- Holds a servo drive upright inside a spin coater's cabinet; 100 a year.
- Datum: base plate top, z = 0; x right, y rearward. The drive's back lies in the plane y −3.
- Drive: 0.8 kg, 40 wide, 168 high, 135 deep toward the front. M4 holes at x 31, z 16 and 172.
- Base plate threads, M4: (−9, −16), (−9, −102), (44, 14), (44, 58).
- Braking resistor, 30 wide: on a face at x 0, looking left. M4 screws at y −62, z 40 and 130.
- A brace from the motor's mount meets the same face with an M4 screw at y −34, z 110.
- Room: cabinet flange from x 58; bowl overhead from z 184; mains filter behind, x below −10.
- Shaken at up to 100 Hz by the spindle. Warm and dry.

A tall drive on a shaking base needs support both forward and backward. I fold one 3 mm sheet into a Z, seen from above: a 56 mm back plate, a web running forward on the left and one running rearward on the right. The rear web thus stays clear of the mains filter.

Each web ends in a foot turned left. The rear one has no other way to turn, because the cabinet's flange begins 2 mm to its right. The webs are longest at the base, 110 mm forward and 66 mm rearward, and slope in toward the top. The height of 180 mm reaches 2 mm above the drive's upper end and leaves 4 mm under the bowl.

The left web is also the face for resistor and brace. All five screws above the feet go into pressed-in M4 nuts, since 3 mm of aluminium gives a poor thread. The drive's upper nut sets the bracket's height. In a sheet that ends level with the drive, at 178 mm, it would sit 6 mm from the top edge, where such a nut needs about 7: the edge would bulge and the nut hold less firmly. At 180 mm it has 8 mm.

5052 bends well at a 4 mm inside radius and carries heat. Corner reliefs keep the bends from meeting.

The part in build123d (millimetres):

```python
"""Drive bracket. The drive hangs before the back plate, whose rear face lies on y = 0. One web runs forward from it and one rearward, each with a foot."""

from build123d import *

CLEAR = {3: 3.4, 4: 4.5, 5: 5.5, 6: 6.6}  # clearance holes
CLINCH_HOLE = {3: 4.2, 4: 5.4}  # for self-clinching nuts
BEND_R = 2
POST_H = 88
POST_PITCH = 96
MOTOR_PLATE_T = 10
DRIVE_HOLES = 156
DRIVE_BRACKET_AT, DRIVE_BRACKET_H, DRIVE_BRACKET_W, DRIVE_BRACKET_T, DRIVE_BEND_R = (97, 82), 180, 56, 3, 4  # high enough to leave 8 above the drive's upper clinch nut
FRONT_WEB, REAR_WEB, WEB_TOE = (110, 70), (66, 22), 25  # long at the foot and at the top; high at the end
DRIVE_FOOT, DRIVE_SCREW_OUT, FRONT_FOOT_SCREWS, REAR_FOOT_SCREWS = 19, 12, (-16, -102), (14, 58)
DRIVE_X, DRIVE_Z = 31, 94  # on the bracket
RESISTOR_HOLES = 90
RESISTOR_AT = (-62, 85)
TO_LEFT = Rot(0, -90, 0)
TO_FRONT = Rot(90, 0, 0)
RESISTOR_SEAT = Pos(0, *RESISTOR_AT) * TO_LEFT
BRACE_SEAT = Pos(0, POST_PITCH / 2 - DRIVE_BRACKET_AT[1], POST_H + MOTOR_PLATE_T)  # on the drive bracket
BRACE_SCREW = Pos(0, 0, DRIVE_SCREW_OUT) * TO_LEFT


def pair(across, at=(0, 0)):
    return [(at[0] + i * across / 2, at[1]) for i in (-1, 1)]


DRIVE_FOOT_HOLES = [(web - DRIVE_SCREW_OUT, y) for web, ys in ((DRIVE_BRACKET_T, FRONT_FOOT_SCREWS), (DRIVE_BRACKET_W, REAR_FOOT_SCREWS)) for y in ys]
BRACKET_NUTS = [*[Pos(DRIVE_X, -DRIVE_BRACKET_T, DRIVE_Z + end * DRIVE_HOLES / 2) * TO_FRONT for end in (-1, 1)],
                *[RESISTOR_SEAT * Pos(p) for p in pair(RESISTOR_HOLES)], BRACE_SEAT * BRACE_SCREW]


def angle_section(along_x, along_y, thick, radius=BEND_R):
    """A sheet bent square, with its outer corner on the origin."""
    with BuildSketch() as section:
        Polygon((0, 0), (along_x, 0), (along_x, thick), (thick, thick), (thick, along_y), (0, along_y), align=None)
        fillet(section.vertices().sort_by_distance((thick, thick, 0))[0], radius)
        fillet(section.vertices().sort_by_distance((0, 0, 0))[0], radius + thick)
    return section.sketch


thick, wide, high = DRIVE_BRACKET_T, DRIVE_BRACKET_W, DRIVE_BRACKET_H
relief = DRIVE_BEND_R + 1.5 * thick
with BuildPart() as bracket:
    for x, root, side, (foot, top) in ((0, 0, -1, FRONT_WEB), (wide, -thick, 1, REAR_WEB)):
        near, face = root + side * relief, max(x, thick)
        extrude(Plane((x, root, relief), (0, side, 0), (0, 0, 1)) * angle_section(relief, wide / 2, thick, DRIVE_BEND_R), high - relief)
        extrude(Plane((face, near, 0), (-1, 0, 0), (0, 1, 0)) * angle_section(DRIVE_FOOT, relief, thick, DRIVE_BEND_R), side * foot - near)
        with BuildSketch(Plane.YZ.offset(face)):
            Polygon((near, relief), (side * foot, relief), (side * foot, WEB_TOE), (side * top, high), (near, high), align=None)
        extrude(amount=thick, dir=(-1, 0, 0))
    with Locations(DRIVE_FOOT_HOLES):
        Hole(CLEAR[4] / 2)
    with Locations(BRACKET_NUTS):
        Hole(CLINCH_HOLE[4] / 2, thick)

result = bracket.part
```
